Four links of a breaker's snap mechanism meet at one joint, where two tension springs also pull. Design the pin for that joint. Distances are from its middle, along its axis, in mm.
- Two upper links, 1.5 thick, centred at ±1.9, bores Ø4.15: they swing freely.
- Two lower links, 1.5 thick, centred at ±3.55, bores Ø3.1: they must stay parallel and move as a pair.
- Spring hooks of 1.2 wire at ±7.65, up to 66 N each, which must not wander along the pin.
- The lower links add up to 27 N each, in the same direction as the springs.
- Fixed side plates at ±11.8, which the pin moves past.
- 10,000 snaps; 60,000 pins a year.

One headed pin in 23MnB4 does the work of axle, spacer and spring anchor.

Its middle is a Ø4 shoulder 5.6 long. The upper links turn on it with 0.15 to spare on each side. The lower links sit on the Ø3 ends against the shoulder's faces, and the pin is staked outside them into rings Ø3.7 x 0.4. This holds the pair parallel without clamping the links that swing.

Rolled grooves, 1.4 wide and Ø2.5 at the bottom, keep the 1.2 hooks at ±7.65. The ends stop at ±10.5, 1.3 short of the side plates, with 0.3 chamfers.

The weakest section is the Ø3 root at the shoulder: 66 x 4.85 + 27 x 0.75 = 340 N mm, about 130 MPa. The grooves lie near the load, where the moment is small, so their smaller diameter does no harm.

The part in CadQuery (millimetres):

```python
"""Knee pin."""

import cadquery as cq

SHEET = 1.5
PIN_D = 3
SPACER_D = 4
LEAD_IN = 0.3
LOWER_LINK_X = 3.55
MAIN_SPRING_X = 7.65
KNEE_PIN_L, HOOK_GROOVE_D, HOOK_GROOVE_W, STAKE_RING_D, STAKE_RING_H = 21, 2.5, 1.4, 3.7, 0.4


def hook_pin(length):
    pin = cq.Workplane("XY").cylinder(length, PIN_D / 2).edges("%CIRCLE").chamfer(LEAD_IN)
    grooves = (  # grooves for the hooks of the main springs
        cq.Workplane("XY")
        .pushPoints([(0, 0, -MAIN_SPRING_X), (0, 0, MAIN_SPRING_X)])
        .cylinder(HOOK_GROOVE_W, PIN_D)
        .cut(cq.Workplane("XY").cylinder(length, HOOK_GROOVE_D / 2))
    )
    return pin.cut(grooves)


staked = True

# The upper links turn on its shoulder, and the lower links are staked against it.
pin = hook_pin(KNEE_PIN_L).union(cq.Workplane("XY").cylinder(2 * LOWER_LINK_X - SHEET, SPACER_D / 2))
if staked:
    pin = pin.union(
        cq.Workplane("XY")
        .pushPoints([(0, 0, way * (LOWER_LINK_X + (SHEET + STAKE_RING_H) / 2)) for way in (-1, 1)])
        .cylinder(STAKE_RING_H, STAKE_RING_D / 2)
    )

result = pin
```
